- Holds the idler that tensions a hand-driven toothed belt, 6 wide. It is set once by a fitter, and again when the belt is renewed.
- Datum: deck's top, under the idler's axis, in the belt's middle plane.
- Belt: the back of its upper strand is 19.9 up. The idler presses on it from above, and must go from clear of the belt to 9 deep.
- Idler: bearings 13 across, on a stud whose seat is 6.5 behind the datum; an M3 screw holds it from behind.
- Deck: two M4 threads, 19.5 behind, 5.5 to either side.
- A sliding rail comes as near as 13.6 behind. Its underside is 16 up, with screw heads hanging down to 11.8.
- A plate slides over everything, 36 up.
- Quantity: 120 a year.

The rail decides the layout: anything tall must stand in front of it, and anything behind must stay low. An angle does this. Its upright stands 6.5 mm behind the belt's middle, and its foot runs back under the rail to the deck's threads. The foot is 1.5 mm thick, so even with button-head screws it stays well below the 11.8 mm limit.

It is laser cut from 1.5 mm DC01, folded once and powder coated; no machining is needed.

The upright is 33 mm high, 3 mm under the sliding plate. Its 3.4 mm slot lets the idler's axis move from 17 to 27 mm above the deck. At the top, the bearing's underside is at 20.5 mm and clears the belt by 0.6 mm, so a new belt goes on slack. At the bottom it presses 9.4 mm deep. The bracket is 22 mm wide, with two 4.5 mm holes in the foot.

The model, in CadQuery:

```python
"""Idler bracket. The idler is pushed down the slot to tension the width belt. Origin under the upright's front face"""

import cadquery as cq

SIDES = (1, -1)
SHEET = 1.5
BEND_R = 1.5
CLEAR = {3: 3.4, 4: 4.5, 5: 5.5, 6: 6.6}  # ISO 273 clearance holes
DECK_Z = 110
IDLER_Z = 132
IDLER_TRAVEL = 10
IDLER_BRACKET = (22, 20, 33)
IDLER_SCREWS = [(side * 5.5, 13) for side in SIDES]


w, foot, high = IDLER_BRACKET
piece = (
    cq.Workplane("YZ")
    .polyline([(0, high), (0, 0), (foot, 0), (foot, SHEET), (SHEET, SHEET), (SHEET, high)])
    .close()
    .extrude(w / 2, both=True)
    .edges("|X")
    .edges(cq.selectors.NearestToPointSelector((0, 0, 0)))
    .fillet(BEND_R + SHEET)
    .edges("|X")
    .edges(cq.selectors.NearestToPointSelector((0, SHEET, SHEET)))
    .fillet(BEND_R)
)

slot = (
    cq.Workplane("XZ", origin=(0, 0, IDLER_Z - DECK_Z))
    .slot2D(IDLER_TRAVEL + CLEAR[3], CLEAR[3], 90)
    .extrude(-SHEET)
)
screws = cq.Workplane("XY").pushPoints(IDLER_SCREWS).circle(CLEAR[4] / 2).extrude(SHEET)

result = piece.cut(slot).cut(screws)
```
